To tension a conveyor belt, this piece pulls one end of the idler's shaft outward. It slides on the outer face of a 4 mm side plate. An M6 screw passes through it and through a slot in the plate into the shaft's end; take that screw's axis as datum. A fixed finger, 7 mm thick, stands with its near face 19.5 mm outward, and an M6 × 20 adjusting screw has its head on the far face. The shaft must move 3.5 mm outward and 6 mm inward from there. The belt pulls inward with about 970 N. A bracket comes within 14 mm below the axis, and a cover leaves 16.5 mm beside the plate, shaft screw's head included. 2,000 a year.

Two M6 screws cross in this block: one holds the shaft, the other pulls it. I cut it from 12 mm aluminium 6061-T6 plate. With a 3.3 mm button head on top it takes 15.3 of the 16.5 mm beside the plate. The outline is laser-cut, 27.5 × 24 mm with 2 mm corners, and stays 2 mm clear of the bracket.

The shaft's screw has a 6.6 mm clearance hole. The adjusting screw's M6 thread runs right through at mid-thickness, so it is tapped without a blind end. The block reaches 15.5 mm toward the finger, which gives 9 mm of thread in the normal position: 970/(π × 6 × 9) = 6 MPa of shear. With the belt fully slack, 3 mm remains engaged.

The belt presses the shaft's screw against the back of its hole. The tapped hole leaves 6 mm of width there, so the pressure is 970/(6 × 6) = 27 MPa, which the alloy bears easily.

CAD program (build123d, mm):

```python
"""Tension block."""

from functools import cache
from build123d import *

BLOCK_T = 12
TENSION_BLOCK = (-12, 15.5, 24)
CLEAR = {3: 3.4, 4: 4.5, 5: 5.5, 6: 6.6, 8: 9}
X = Vector(1, 0, 0)


@cache
def make_tension_block():
    back, front, height = TENSION_BLOCK
    with BuildPart() as block:
        with BuildSketch(), Locations(((back + front) / 2, 0)):
            RectangleRounded(front - back, height, 2)
        extrude(amount=BLOCK_T)
        Hole(CLEAR[6] / 2)
        with Locations(Plane((0, 0, BLOCK_T / 2), z_dir=X)):
            Hole(6 / 2)
    return block.part


result = make_tension_block()
```
